A robot vacuum's suction slot leaves dust behind unless something trails it and gathers the dirt. This part does that. Heights are from the floor; y is rearward from the robot's middle, x sideways.

- Slot: 73 mm long, from y -24.5 to -11.5.
- It hangs under a flat land at z 7, at least 8 mm wide. The land runs straight at y -1.2 out to x ±35.5, then sweeps forward by 33 degrees.
- A strip 7.8 mm wide holds it from below and leaves 0.85 mm to the land.
- Five 4.6 mm bosses pass through it, at (0, -1.2), (±35.5, -1.2) and (±67, -21.6).
- It must follow uneven floors without scratching, at 0.3 m/s, and give way to rug edges and 10 mm sills.
- Side-brush bristles sweep 70 mm round (±100.5, -88) and may strike it.
- 50,000 a year.

The edge has to yield to sills and bristles thousands of times, so I choose EPDM rubber, compression moulded in one piece.

The mounting strip is 8 mm wide and 1 mm thick. In the 0.85 mm gap it is squeezed by 15%, which holds it along its whole length. Its five holes are 4.8 mm, a loose fit on the bosses.

Three blades slope forward and down from the strip. The middle one falls 5.85 mm over 6.5 mm and ends 0.15 mm above the floor at y -12, just under the slot's rear edge. Dirt that it stops lies where the air is fastest. Measured square to its face it is only about 0.7 mm thick, so it bends easily.

The two wings follow the 33 degree sweep and lead dirt inward. Each falls 5.85 mm over 6.5 mm as the middle blade does, so its lower edge runs parallel to the strip, 0.15 mm above the floor from the middle blade to the rounded outer corner. A flatter wing that takes 12.5 mm for the same fall would be cut short by the middle blade after 5 mm; its edge would be 3.7 mm up beside the knee, and grit that slides inward would slip out underneath before it reaches the slot. A slit of 0.5 mm, which opens just under the slot's rear edge, parts each wing from the middle blade. Separate blades let each part of the edge bend by itself.

The model, in CadQuery:

```python
"""Scraper lip."""

import math
import cadquery as cq

SIDES = (1, -1)  # left, right
LAND_Z = 7
LIP_T = 1
CLAMP_W = 8
CLAMP_Y, CLAMP_KNEE, CLAMP_SWEEP, CLAMP_WING = -1.2, 35.5, 33, 37.5


def both(*points):
    """Each point and its twin on the right side."""
    return [(s * x, y) for x, y in points for s in SIDES]


def symmetric(*points):
    """An outline from its left half."""
    return cq.Workplane("XY").polyline([*points, *[(-x, y) for x, y in reversed(points)]]).close()


def vee(offset, past=0.0):
    """The left half of the scraper's line, moved back by offset: the knee, and the wing's end run on by past."""
    a, run = math.radians(CLAMP_SWEEP), CLAMP_WING + past
    return [
        (CLAMP_KNEE + offset * math.tan(a / 2), CLAMP_Y + offset),
        (
            CLAMP_KNEE + run * math.cos(a) + offset * math.sin(a),
            CLAMP_Y - run * math.sin(a) + offset * math.cos(a),
        ),
    ]


def vee_plan(front, back, past):
    return symmetric(*vee(back, past), *vee(-front, past)[::-1])


CLAMP_SCREWS = [(0, CLAMP_Y), *both(*vee(0))]


def lip_skirts(top, thick):
    """The three blades of the scraper, which slope forward and down from above the clamp."""
    (kx, ky), _ = vee(-CLAMP_W / 2 - 0.3)
    drop = top - LIP_T - 0.15
    reach = 6.5
    blade = (
        cq.Workplane("YZ")
        .polyline([
            (1, top),
            (0, top),
            (-reach, top - drop),
            (-reach, top - drop - thick),
            (0, top - thick),
            (1, top - thick),
        ])
        .close()
        .extrude(45, both=True)
    )
    middle = blade.translate((0, ky, 0)).intersect(
        symmetric((kx - 0.5, ky + 1), (kx - 3, ky - 6.5)).extrude(20, both=True)
    )
    wing_plan = (
        cq.Workplane("XY")
        .moveTo(-0.56, 1)
        .lineTo(1.52, -7)  # its inner end leaves a slit of 0.5 to the middle blade
        .lineTo(39, -7)
        .threePointArc((40.8, -6.3), (41.5, -4.5))
        .lineTo(42, 1)
        .close()
        .extrude(20, both=True)
    )
    wing = (
        blade.intersect(wing_plan)
        .rotate((0, 0, 0), (0, 0, 1), -CLAMP_SWEEP)
        .translate((kx, ky, 0))
    )
    return [middle, wing, wing.mirror("YZ")]


lip = (
    vee_plan(CLAMP_W / 2, CLAMP_W / 2, 5)
    .extrude(LIP_T)
    .edges("|Z")
    .fillet(2)
    .translate((0, 0, LAND_Z - LIP_T))
)
for skirt in lip_skirts(LAND_Z, LIP_T):
    lip = lip.union(skirt)

screw_holes = cq.Workplane("XY").pushPoints(CLAMP_SCREWS).circle(4.8 / 2).extrude(10)

result = lip.cut(screw_holes)
```
